Two hoist ropes of a stacker crane end at sprung anchors on a small ledge below the crane's head. A pair of these parts hangs the ledge from the head's side plate, one at each end.

Datum: the line of the rope ends (x = 0) and the ledge's underside (z = 0).
- The ledge is 100 wide in x, 200 long and 15.9 thick. The ropes pull on it 45 to either side of the middle of its length.
- The head's side plate is 12.7 thick, with faces at x = −42.7 and −30. Its lower edge is at z = 354.
- A drum of 166 mm radius over its flanges turns about x = 140, z = 585.
- Each part also holds a slack-rope switch by two M5 screws, 40 apart, at z = 283.
- Peak pull is 9.6 kN a rope, so 9.6 kN on each part.
- 80 a year.

The pull hangs 36 mm to one side of the plate that must carry it, so a part welded to one face would peel. This one straddles the plate instead. A slot 13.0 mm wide and 60 deep, open at the top, slides up over the lower edge with 0.3 mm to spare, and is welded on both sides.

It is cut from 12.7 mm S355, 120 wide, and reaches 12 mm below the ledge to leave room for a weld. Under the slot the section carries 9.6 kN / 1,524 mm² = 6 MPa in tension. The pull runs down the middle of its width, so the offset does not bend it there. The offset's 9.6 × 36.4 = 350 N m arises at the slot, whose four 60 mm welds take it at 42 MPa with a 3.5 mm throat. The ledge bends the part across its thickness, as each rope pulls 61 mm inside it. That is 9.6 × 61.4 = 589 N m at the very most, on 3,230 mm³: 183 MPa, or 189 with the tension, against a yield of 355.

The upper corner on the drum's side is cut back on a slant. Two tapped M5 holes take the switch, so it needs no bracket of its own.

CAD program (FreeCAD, mm):

```python
"""Anchor cheek. Straddles the head's left side and carries the anchor ledge; drawn about the falls, from the ledge's underside."""

import FreeCAD as App
import Part
from FreeCAD import Vector

T13 = 12.7
T25 = 25.4
T38 = 38.1
BEAM_TOP = 420
SWITCH_SCREW = 20
MAST_W = 340
COURSE, COURSES = 2990, 4  # the mast under the head is made in four lengths
MAST_Z = BEAM_TOP + T38 + T25
MAST_TOP = MAST_Z + COURSE * COURSES
HEAD_Z = MAST_TOP + T25
LEDGE_Z = 12115
LEDGE_W = 100
CHEEK_LAP = 60
ROPE_SWITCH_Z = 283
HEAD_SIDE_X = MAST_W / 2 + T13
SHEAVE_R = 140
Y = Vector(0, 1, 0)

w, seat = LEDGE_W / 2 + 10, HEAD_Z - LEDGE_Z
outline = [(-w, -12), (w, -12), (w, seat), (10, seat + CHEEK_LAP), (-w, seat + CHEEK_LAP)]
points = [Vector(x, -T13 / 2, z) for x, z in outline]
p = Part.Face(Part.makePolygon(points + points[:1])).extrude(Y * T13)

slot_from, slot_to = SHEAVE_R - HEAD_SIDE_X - 0.3, SHEAVE_R - MAST_W / 2
p = p.cut(Part.makeBox(slot_to - slot_from, T13, CHEEK_LAP, Vector(slot_from, -T13 / 2, seat)))

for x in (-SWITCH_SCREW, SWITCH_SCREW):
    p = p.cut(Part.makeCylinder(5 / 2, T13, Vector(x, -T13 / 2, ROPE_SWITCH_Z), Y))

result = p.removeSplitter()
Part.show(result)
```
